- What it does: takes one of the two screws of a removable hatch on a robot's body, and backs the fixed skirt beside the hatch.
- Datum: level with the top of the base tray, straight below the point where the screw meets the outer skin. x runs along the skin toward the skirt, y inward, z up.
- Skin: 3 mm thick, curved both ways. The M4 x 12 countersunk screw enters at z = 14; its axis rises about 17 degrees outward.
- The hatch ends and the skirt begins at about x = 20.
- Below: an M4 thread in the base plate at x = 0, y = 31, driven from above.
- The bumper follows the tray's curved edge. Up to z = 3 it fills everything outside y = 9 at the screw, and outside y = 13 at x = 38.
- Loads: a hatch of about 0.3 kg, and knocks from shoes.
- Indoors; 600 a year.

A back that follows a doubly curved skin and a hole that slants by 17 degrees don't suit a simple two-part mould. Printed in PA12 powder, both cost nothing extra.

The body is 26 mm high, and its face lies 0.1 mm behind the skin, so a knock on the hatch is backed at once. The slanting 5 mm hole takes a heat-set M4 insert, because the hatch is opened again and again. From the screw the body runs 38 mm sideways, past the joint, and so keeps the skirt's edge level with the hatch.

A 5 mm thick foot reaches inward to the base plate's thread. The body ends at y = 20, so the screw at y = 31 can be driven straight down. The underside is cut away over the bumper.

The part in FreeCAD (millimetres):

```python
"""Right shell block, drawn where it stands in the robot.

The origin is on the floor under the robot's middle, with y to the back and z up. The brief's datum is the plane BLOCK_FEET[0].
"""

import math
import FreeCAD as App
import Part
from FreeCAD import Vector

WALL = 3
SKIN = [
    (70, 276, 318, 318, 2, 4.8, 2, 4.8),
    (101, 274, 315, 315, 2, 4.7, 2, 4.7),
    (125, 271, 310, 310, 2, 4.3, 2, 4.3),
    (172, 265, 292, 292, 2, 3.4, 2, 3.4),
    (230, 260, 270, 270, 2, 2.65, 2, 2.65),
    (290, 256, 258, 258, 2, 2.15, 2, 2.15),
    (330, 254, 254, 254, 2, 2, 2, 2),
    (350, 253, 253, 253, 2, 2, 2, 2),
    (470, 247, 247, 247, 2, 2, 2, 2),
    (480, 246.5, 246, 246.5, 2, 2, 2, 2),
    (535, 242, 234, 241, 2.1, 2.1, 2.05, 2.05),
    (600, 236, 226, 236, 2.2, 2.2, 2.15, 2.15),
    (750, 227, 218, 230, 2.65, 2.65, 2.5, 2.5),
    (900, 225, 214, 230, 4, 4, 3, 3),
    (1100, 225, 213, 234, 5.3, 5.3, 3.3, 3.3),
]
SKIRT_LOFT = (70, 415)
SKIRT_Z = 101
HATCH_SCREW_ANGLE, HATCH_SCREW_Z = 30, 111  # from the front
TRAY_Z = 42
TRAY_TOP = 97
TRAY_OUTLINE = (263, 304, 304, 2, 4.7, 2, 4.7)
BUMPER_PROFILE = [(66, 6), (70, 2.5), (76, 0.4), (82, 0), (89, 1), (95, 3.5), (100, 8)]  # height, set back
CLEAR = {3: 3.4, 4: 4.5, 5: 5.5, 6: 6.6}
BLOCK_REACH, SHELL_BLOCK, BLOCK_FOOT, BLOCK_WING = 31, (24, 14, 26), 5, 38
INSERT_D, INSERT_L = 5, 8  # diameter of the insert's hole, into whose wall the knurl melts, and the insert's length


def sin(angle):
    return math.sin(math.radians(angle))


def cos(angle):
    return math.cos(math.radians(angle))


def skin_row(z):
    """The section at height z, on curves through the rows that never overshoot them."""
    last = len(SKIN) - 2
    k = max(i for i in range(last + 1) if SKIN[i][0] <= z or i == 0)
    rate = lambda i: [(v - u) / (SKIN[i + 1][0] - SKIN[i][0]) for u, v in zip(SKIN[i], SKIN[i + 1])]
    slope = lambda i: [2 * p * q / (p + q) if p * q > 0 else 0 for p, q in zip(rate(max(i - 1, 0)), rate(min(i, last)))]
    h = SKIN[k + 1][0] - SKIN[k][0]
    t = (z - SKIN[k][0]) / h
    return [(1 + 2 * t) * (1 - t) ** 2 * a + t * (1 - t) ** 2 * h * p + t * t * (3 - 2 * t) * b + t * t * (t - 1) * h * q
            for a, b, p, q in zip(SKIN[k], SKIN[k + 1], slope(k), slope(k + 1))][1:]


def outline_point(row, angle, inset=0):
    """The point of a rounded-square outline at that angle from +x, set back square to the outline."""
    half, front, back, *fullness = row
    depth, (p, q) = (back, fullness[2:]) if sin(angle) > 0 else (front, fullness[:2])
    r = half
    for _ in range(12):
        u, v = abs(r * cos(angle) / half) ** p, abs(r * sin(angle) / depth) ** q
        r -= r * (u + v - 1) / (p * u + q * v)
    point = Vector(r * cos(angle), r * sin(angle), 0)
    if inset:
        along = (outline_point(row, angle + 0.1) - outline_point(row, angle - 0.1)).normalize()
        point += Vector(-along.y, along.x, 0) * inset
    return point


def skin_plane(angle, z, depth=0):
    """The placement that touches the skin there, or lies that deep under it: x level, y upward, z outward."""
    at = lambda a, h: outline_point(skin_row(h), a) + Vector(0, 0, h)
    level = (at(angle + 0.1, z) - at(angle - 0.1, z)).normalize()
    out = level.cross(at(angle, z + 0.5) - at(angle, z - 0.5)).normalize()
    return App.Placement(at(angle, z) - out * depth, App.Rotation(level, out.cross(level), out, "ZXY"))


def closed_curve(point, z):
    points = [point(90 + 5 * k) for k in range(72)]
    curve = Part.BSplineCurve()
    curve.interpolate(Points=[Vector(p.x, p.y, z) for p in points], PeriodicFlag=True,
                      Parameters=[float(k) for k in range(73)])
    return Part.Wire([curve.toShape()])


def skin_section(z, depth):
    return closed_curve(lambda a: skin_plane(a, 2 * z - skin_plane(a, z, depth).Base.z, depth).Base, z)


def skin(span, depth=0):
    """All that lies deeper than depth under the skin, between two heights."""
    count = round((span[1] - span[0]) / 15)
    sections = [skin_section(span[0] + (span[1] - span[0]) * k / count, depth) for k in range(count + 1)]
    return Part.makeLoft(sections, True, False, False, 8)


def outline_loft(row, steps):
    """A loft of one outline through (height, set back) steps."""
    return Part.makeLoft([closed_curve(lambda a: outline_point(row, a, inset), z) for z, inset in steps], True, len(steps) == 2)


def block(x, y, z):
    """The box between three pairs of limits."""
    return Part.makeBox(x[1] - x[0], y[1] - y[0], z[1] - z[0], Vector(x[0], y[0], z[0]))


HATCH_SCREWS = [skin_plane(-90 + way * HATCH_SCREW_ANGLE, HATCH_SCREW_Z) for way in (1, -1)]
BACK_HATCH_SCREWS = [skin_plane(90 + way * HATCH_SCREW_ANGLE, HATCH_SCREW_Z) for way in (1, -1)]
BLOCK_FEET = [
    App.Placement(Vector(p.Base.x, p.Base.y, TRAY_TOP),
                  App.Rotation(p.Rotation.multVec(Vector(1, 0, 0)), Vector(0, 0, 0), Vector(0, 0, 1), "ZXY"))
    for p in HATCH_SCREWS + BACK_HATCH_SCREWS
]


def make_right_shell_block():
    """Stands on the base, behind a hatch's screw; its wing backs the skirt's edge beside it."""
    width, thick, high = SHELL_BLOCK
    foot = BLOCK_FEET[0].toMatrix()
    over_bumper = block((0, 400), (-400, 0), (0, BUMPER_PROFILE[-1][0] + 0.5)).cut(
        outline_loft(TRAY_OUTLINE, [(z, 3) for z in (TRAY_Z, SKIRT_Z + high)]))
    stand = block((-width / 2, BLOCK_WING), (-10, WALL + thick + 3), (0, high))
    stand = stand.fuse(block((-width / 2, width / 2), (0, BLOCK_REACH + 8), (0, BLOCK_FOOT))).removeSplitter()
    stand = stand.transformed(foot)
    stand = stand.common(skin(SKIRT_LOFT, WALL + 0.1))
    stand = stand.cut(over_bumper)
    insert_hole = Part.makeCylinder(INSERT_D / 2, WALL + INSERT_L + 10, Vector(0, 0, -WALL - INSERT_L - 5))
    stand = stand.cut(insert_hole.transformed(HATCH_SCREWS[0].toMatrix()))
    screw_hole = Part.makeCylinder(CLEAR[4] / 2, high, Vector(0, BLOCK_REACH, 0))
    return stand.cut(screw_hole.transformed(foot))


result = make_right_shell_block()
Part.show(result)
```
